The cover closes one end of a ball-guided table and turns the balls round from track to return bore. Datum: rail base and centreline; depths from the table's end face.

- Table 30 wide, its left side set back 0.2 below height 10. Top at 21.5, with a recess down to 21.2; legs down to 5.
- Balls 1.588, in the track at x ±10.25 and a 1.8 bore at x ±13.25, both at height 7.5.
- Inside each turn a guide 1.3 wide, 3.2 high and 1.2 thick lies on the end face. A gate stub may stand on its upper end.
- Rail 20 wide, 9.5 high. A drive unit 20.4 wide, underside of its wings at 10.5, top at 15.2 with its corners chamfered 0.9, reaches 3 out of the table.
- M1.6 threads at x ±12.5, height 12; locating holes 1.6 × 1.8 deep at x ±12.5, height 14.7.
- A stop button, 3.5 across at height 18, stands 5.2 out. It must stay proud of the cover plus a 0.91 scraper.

Table speed is 400 mm/s, at -10 to 60 °C. 3,000 are needed yearly.

Curved ball channels are simple in a mould and slow to cut, and acetal slides well against steel balls. The button allows less than 4.29 mm, so the cover is 4 mm thick.

Each turn has a mean radius of 1.5 mm and a channel of 1.8 mm, which leaves 1.6 mm of wall behind it. A pocket with 0.05 mm of play holds the return guide, and a step above it takes the gate stub. Lips come to 0.2 mm from the rail's flanks. From each a small tongue reaches into the track and lifts the balls out.

Two pegs of 1.5 mm line the channels up with the bores, so the screw holes can be loose at 1.8 mm. Two pockets 2.6 mm deep in the upper part keep the wall even, and the outline has 0.5° of draft.

The part in FreeCAD (millimetres):

```python
"""Cover. It lies with the face that meets the table on z = 0; Y is the height above the base."""

import math

import FreeCAD as App
import Part
from FreeCAD import Vector

HEIGHT = 21.5
STOP_Z = 18  # the stops above the base
RAIL_W = 20
TRACK_X, RETURN_X, TRACK_Z = 10.25, 13.25, 7.5
RETURN_D, RETURN_LEAD_IN = 1.8, 0.15
TURN_X, TURN_R = (TRACK_X + RETURN_X) / 2, (RETURN_X - TRACK_X) / 2
LEG_Z = 5
TABLE_CHAMFER = 0.5
CHANNEL_W, CHANNEL_Z, CHANNEL_R = 21, 15.5, 1.5
RECESS_DEPTH = 0.3
DECK_Z = HEIGHT - RECESS_DEPTH
COVER_SCREW_X = 12.5
COVER_SCREW_Z = 12
COVER_T, COVER_W, COVER_HOLE, DRAFT = 4, 29.4, 1.8, 0.5
COVER_GAP, LIP_TOP, SCOOP_D = 0.2, 10.3, 1.2  # to the rail's flank; the tongue that lifts the balls out of the track
CORE_X, CORE_W, CORE_H, CORE_R, CORE_DEPTH = 8, 10.4, 3, 1, 2.6  # pockets that keep the wall even
PEG_Z = 14.7
PEG_D = 1.5
PEG_L = 1.2
GUIDE_W, GUIDE_T, GUIDE_L, GUIDE_PLAY = 1.3, 1.2, 3.2, 0.05
GATE_ROOM_L, GATE_ROOM_DEPTH = 0.6, 0.8  # a step above each guide's pocket takes the vestige of its gate
STOPPER_HOLE = 3.7
Y = Vector(0, 1, 0)
Z = Vector(0, 0, 1)


def both_sides(half):
    """A section's corners from those of its right half."""
    return [*half, *((-x, z, *arc) for x, z, *arc in reversed(half))]


def edges_at(shape, z):
    """The edges of a shape that lie at this level."""
    return [e for e in shape.Edges if not e.Degenerated and all(abs(v.Z - z) < 1e-5 for v in e.Vertexes)]


def cone_face(start, top, centre, n1, n2):
    """The line from start to top, swept about the centre from one normal to the other."""
    return Part.makeLine(start, top).revolve(centre, n1.cross(n2), math.degrees(n1.getAngle(n2)))


def tapered(outline, height, taper):
    """A solid that narrows upwards from an anticlockwise outline; "arc" marks the centre of an arc between two corners."""
    inset = height * math.tan(math.radians(taper))
    up = Vector(0, 0, height)
    count = len(outline)

    # each span with its inward normals at both ends
    spans = []
    for i, item in enumerate(outline):
        if len(item) == 3:
            continue
        start = Vector(item[0], item[1], 0)
        following = outline[(i + 1) % count]
        if len(following) == 3:
            centre = Vector(following[0], following[1], 0)
            following = outline[(i + 2) % count]
            end = Vector(following[0], following[1], 0)
            turn = 1 if (start - centre).cross(end - centre).z > 0 else -1
            n1 = (centre - start).normalize() * turn
            n2 = (centre - end).normalize() * turn
        else:
            centre = None
            end = Vector(following[0], following[1], 0)
            n1 = n2 = Z.cross(end - start).normalize()
        spans.append((start, end, centre, n1, n2))

    # the corners of the top; an inside corner opens into a slender cone
    faces, tops = [], []
    for i, (start, end, centre, n2, _) in enumerate(spans):
        n1 = spans[i - 1][4]
        if n1.cross(n2).z < -1e-6:
            first, last = start + n1 * inset + up, start + n2 * inset + up
            faces.append(cone_face(start, first, start, n1, n2))
        else:
            first = last = start + (n1 + n2) * (inset / (1 + n1.dot(n2))) + up
        tops.append((first, last))

    for i, (start, end, centre, n1, n2) in enumerate(spans):
        top_start, top_end = tops[i][1], tops[(i + 1) % len(tops)][0]
        if centre is None:
            faces.append(Part.Face(Part.makePolygon([start, end, top_end, top_start, start])))
        else:
            faces.append(cone_face(start, top_start, centre, n1, n2))

    sides = Part.makeCompound(faces)
    for z in (0, height):
        faces.append(Part.Face(Part.Wire(Part.sortEdges(edges_at(sides, z))[0])))
    skin = Part.makeCompound(faces)
    skin.sewShape()
    return Part.Solid(skin.Shells[0])


def end_face(gap, tongue):
    """The cover's outline; lips reach to within gap of the rail, with a tongue in its track."""
    lip_x = RAIL_W / 2 + gap
    tongue_h = math.sqrt((tongue / 2) ** 2 - (TRACK_X - lip_x) ** 2)
    return both_sides([
        (CHANNEL_W / 2 - CHANNEL_R, CHANNEL_Z),
        (CHANNEL_W / 2 - CHANNEL_R, CHANNEL_Z - CHANNEL_R, "arc"),
        (CHANNEL_W / 2, CHANNEL_Z - CHANNEL_R),
        (CHANNEL_W / 2, LIP_TOP),
        (lip_x, LIP_TOP),
        (lip_x, TRACK_Z + tongue_h),
        (TRACK_X, TRACK_Z, "arc"),
        (lip_x, TRACK_Z - tongue_h),
        (lip_x, LEG_Z),
        (COVER_W / 2 - TABLE_CHAMFER, LEG_Z),
        (COVER_W / 2, LEG_Z + TABLE_CHAMFER),
        (COVER_W / 2, DECK_Z - TABLE_CHAMFER),
        (COVER_W / 2 - TABLE_CHAMFER, DECK_Z),
    ])


def core_outline():
    """The outline of a pocket, about its middle."""
    x, y = CORE_W / 2, CORE_H / 2
    return both_sides([
        (x - CORE_R, -y),
        (x - CORE_R, -y + CORE_R, "arc"),
        (x, -y + CORE_R),
        (x, y - CORE_R),
        (x - CORE_R, y - CORE_R, "arc"),
        (x - CORE_R, y),
    ])


cover = tapered(end_face(COVER_GAP, SCOOP_D), COVER_T, DRAFT)

# The holes for the stopper and the two screws
cover = cover.cut(Part.makeCylinder(STOPPER_HOLE / 2, COVER_T, Vector(0, STOP_Z, 0)))
for x, y in both_sides([(COVER_SCREW_X, COVER_SCREW_Z)]):
    cover = cover.cut(Part.makeCylinder(COVER_HOLE / 2, COVER_T, Vector(x, y, 0)))

core = tapered(core_outline(), CORE_DEPTH, 2 * DRAFT)
for x, y in both_sides([(CORE_X, (CHANNEL_Z + DECK_Z) / 2)]):
    cover = cover.cut(core.translated(Vector(x, y, 0)))
cover = cover.makeFillet(CORE_R / 2, edges_at(cover, CORE_DEPTH))

for x in (-TURN_X, TURN_X):
    cover = cover.cut(Part.makeTorus(TURN_R, RETURN_D / 2, Vector(x, TRACK_Z, 0), Y))
    cover = cover.cut(Part.makeCylinder(TURN_R, RETURN_D, Vector(x, TRACK_Z - RETURN_D / 2, 0), Y))
    # The return guide as it lies on the table's end, about the middle of the turn
    width, length = GUIDE_W + 2 * GUIDE_PLAY, GUIDE_L + 2 * GUIDE_PLAY
    corner = Vector(x - width / 2, TRACK_Z - length / 2, 0)
    cover = cover.cut(Part.makeBox(width, length, GUIDE_T + GUIDE_PLAY, corner))
    corner = Vector(x - width / 2, TRACK_Z + length / 2, 0)
    cover = cover.cut(Part.makeBox(width, GATE_ROOM_L, GATE_ROOM_DEPTH, corner))

for x, y in both_sides([(COVER_SCREW_X, PEG_Z)]):
    peg = Part.makeCylinder(PEG_D / 2, PEG_L, Vector(x, y, -PEG_L))
    peg = peg.makeChamfer(RETURN_LEAD_IN, edges_at(peg, -PEG_L))
    cover = cover.fuse(peg)

result = cover
Part.show(result)
```
